- Two transistors in a fanless bench supply lose 6 W each. This part passes that heat to the room, at up to 40 °C. A thermostat fixed to it stops the supply at 70 °C.
- It stands outside, flat against a vertical rear plate 1.5 mm thick. Positions: y to the left of the case's centre seen from the front, z above the bench, in mm.
- M4 screws come through the plate at y −26.25 and 65.75, z 30 and 112.5.
- Through a window in the plate, M3 screws hold the transistors at y −1.25 and 53.25, z 82, and the thermostat at y 26, z 74 and 98.
- Room: y −35.5 to 75, z 5 to 121, and 70 behind the plate. The bench is at z 0, so air comes in mostly from behind; it leaves freely above.
- It must be earthed through the plate. 2,000 a year.

A flat plate filling this space, 108 x 114 mm, has 0.0123 m². At 10 W/m²K, 12 W would heat it by about 98 K, so fins are needed.

Nine upright fins reach 60 mm from the plate, within the 70 mm there. Fins that reach only 40.5 mm have faces of 9 x 2 x 34.5 x 114 mm = 0.071 m². At 6 W/m²K their rise is about 28 K, or 68 °C in a 40 °C room, which leaves some 2 K before the thermostat opens. Such thermostats may open 5 K early, so that sink is about 3 K too hot and can stop the supply in normal use. At 60 mm the faces add up to 9 x 2 x 54 x 114 mm = 0.111 m², and even at 5 W/m²K the rise is about 22 K, or 62 °C, which leaves some 8 K, or 3 K if the thermostat opens early. That margin needs a test.

A constant section is what extrusion makes, so the bar is only sawn to 114 mm, drilled and tapped. The fins taper from 3.2 to 1.6 mm and have round roots and tips, which suits the die. Their pitch is 12.5 mm, with one of 17 mm, and every screw falls between two fins. The 6 mm base gives each thread its full depth.

Black anodising helps it radiate; the face on the plate stays bare for the earth.

The model, in OpenSCAD:

```openscad
// Heat sink.

$fn = 96;
eps = 0.01;

SINK_Z = 6.5;
SINK_H = 114;
SINK_BASE = 6;
SINK_DEPTH = 60;
FIN_FIRST = -32.5;
FIN_PITCH = 12.5;
WIDE_GAP = 17;
FIN_ROOT = 3.2;
FIN_TIP = 1.6;
FINS = [for (k = [0:8]) FIN_FIRST + FIN_PITCH * k + (k > 4 ? WIDE_GAP - FIN_PITCH : 0)];
GAPS = [for (k = [0:7]) (FINS[k] + FINS[k + 1]) / 2];
SINK_SCREWS = [for (y = [GAPS[0], GAPS[7]], z = [30, 112.5]) [y, z]];
TRANSISTORS = [GAPS[2], GAPS[6]];
TRANSISTOR_Z = 82;
THERMOSTAT = [GAPS[4], 86];
THERMOSTAT_PITCH = 24;
THERMOSTAT_SCREWS = [for (side = [-1, 1]) THERMOSTAT + [0, side * THERMOSTAT_PITCH / 2]];
SINK_TAPS = [
    for (at = SINK_SCREWS) [at[0], at[1], 4],
    for (at = THERMOSTAT_SCREWS) [at[0], at[1], 3],
    for (y = TRANSISTORS) [y, TRANSISTOR_Z, 3]
];

// Corners of the extrusion as x, y and radius; x = 0 is the face on the chassis.
function sink_section() = [
    [0, FINS[8] + FIN_ROOT / 2, 0.5],
    [0, FINS[0] - FIN_ROOT / 2, 0.5],
    for (k = [0:8]) each [
        if (k > 0) [SINK_BASE, FINS[k] - FIN_ROOT / 2, 2],
        [SINK_DEPTH, FINS[k] - FIN_TIP / 2, 0.7],
        [SINK_DEPTH, FINS[k] + FIN_TIP / 2, 0.7],
        if (k < 8) [SINK_BASE, FINS[k] + FIN_ROOT / 2, 2]
    ]
];

function xy(corner) = [corner[0], corner[1]];
function unit(v) = v / norm(v);

// Arc of radius r that rounds corner p between its neighbours a and b.
function corner_arc(a, p, b, r) =
    let (
        u = unit(a - p),
        v = unit(b - p),
        half = acos(u * v) / 2,
        centre = p + unit(u + v) * r / sin(half),
        start = p + u * r / tan(half) - centre,
        from = atan2(start[1], start[0]),
        sweep = -sign(cross(u, v)) * (180 - 2 * half),
        steps = ceil($fn / 4)
    )
    [for (i = [0:steps]) centre + r * [cos(from + sweep * i / steps), sin(from + sweep * i / steps)]];

module rounded_polygon(corners) {
    n = len(corners);
    polygon([
        for (i = [0:n - 1])
            each corner_arc(xy(corners[(i + n - 1) % n]), xy(corners[i]),
                            xy(corners[(i + 1) % n]), corners[i][2])
    ]);
}

module sink() {
    difference() {
        translate([0, 0, SINK_Z])
            linear_extrude(height = SINK_H)
                rounded_polygon(sink_section());
        for (tap = SINK_TAPS)
            translate([-eps, tap[0], tap[1]])
                rotate([0, 90, 0])
                    cylinder(h = SINK_BASE + 2 * eps, d = tap[2]);
    }
}

sink();
```
